A clamp that lifts layers of pavers rests on the stones by adjustable feet. Each foot hangs on a vertical M16 rod, and this bracket holds one rod out from the side of a guide tube.

- The tube's side is vertical, and flat from 9 to 111 mm above its underside.
- The rod stands 62 mm out from that side.
- The rod is clamped between an M16 nut below and a wing nut above, with a 29 mm boss and a 73 mm span. The wing nut must turn freely.
- The surface under the wing nut is 39 mm above the tube's underside.
- Worst load: the empty clamp's 1.65 kN coming down on one foot.
- Any upright part must stand on the side toward the clamp's middle.

Mud and rain are normal. The clamp takes two of this hand, 400 a year.

Rolled angle gives a shelf for the nuts and an upright leg for stiffness with one saw cut at each end, so I use 75 × 50 × 6 mm in S235, 85 mm long. Its end butts against the tube and is welded there.

The wide leg lies flat. The rod's 18 mm hole is 54 mm from the back of the upright leg, which leaves 48 mm to its inner face. The wing nut sweeps 36.5 mm, so fingers and nut clear it. Beyond the hole's centre 21 mm of shelf remain, enough for the 29 mm boss.

With 1.65 kN at 62 mm, the angle bends at about 33 MPa at the top of the upright leg, counting that an angle loaded along one leg also bends sideways. The rod also stands 51 mm from the corner, so it twists the section: 84 Nm × 6 / 8,570 mm⁴ gives about 59 MPa in shear. Both are well within S235. The bracket is zinc plated after welding.

The model, in build123d:

```python
"""Right foot bracket.

z = 0 is the shelf's underside, 33 mm above the tube's underside. The tube's side is at y = 0, and the bracket reaches out toward -Y.
x = 0 is the back of the upright leg, and the clamp's middle lies toward -X; FOOT_X and ANGLE_X are measured from that middle.
"""

from build123d import *

HOLE_M16 = 18
FOOT_X = 166
FOOT_OUT = 62
ANGLE_W = 75
ANGLE_H = 50
ANGLE_T = 6
ANGLE_L = 85
ANGLE_X = 112
UP = (Align.CENTER, Align.CENTER, Align.MIN)
way = -1

with BuildPart() as bracket:
    with BuildSketch(Plane.XZ):
        Polygon((0, 0), (ANGLE_W, 0), (ANGLE_W, ANGLE_T), (ANGLE_T, ANGLE_T), (ANGLE_T, ANGLE_H), (0, ANGLE_H), align=None)
    extrude(amount=-way * ANGLE_L)
    with Locations((FOOT_X - ANGLE_X, way * FOOT_OUT, 0)):
        Cylinder(HOLE_M16 / 2, ANGLE_T, align=UP, mode=Mode.SUBTRACT)

result = bracket.part
```
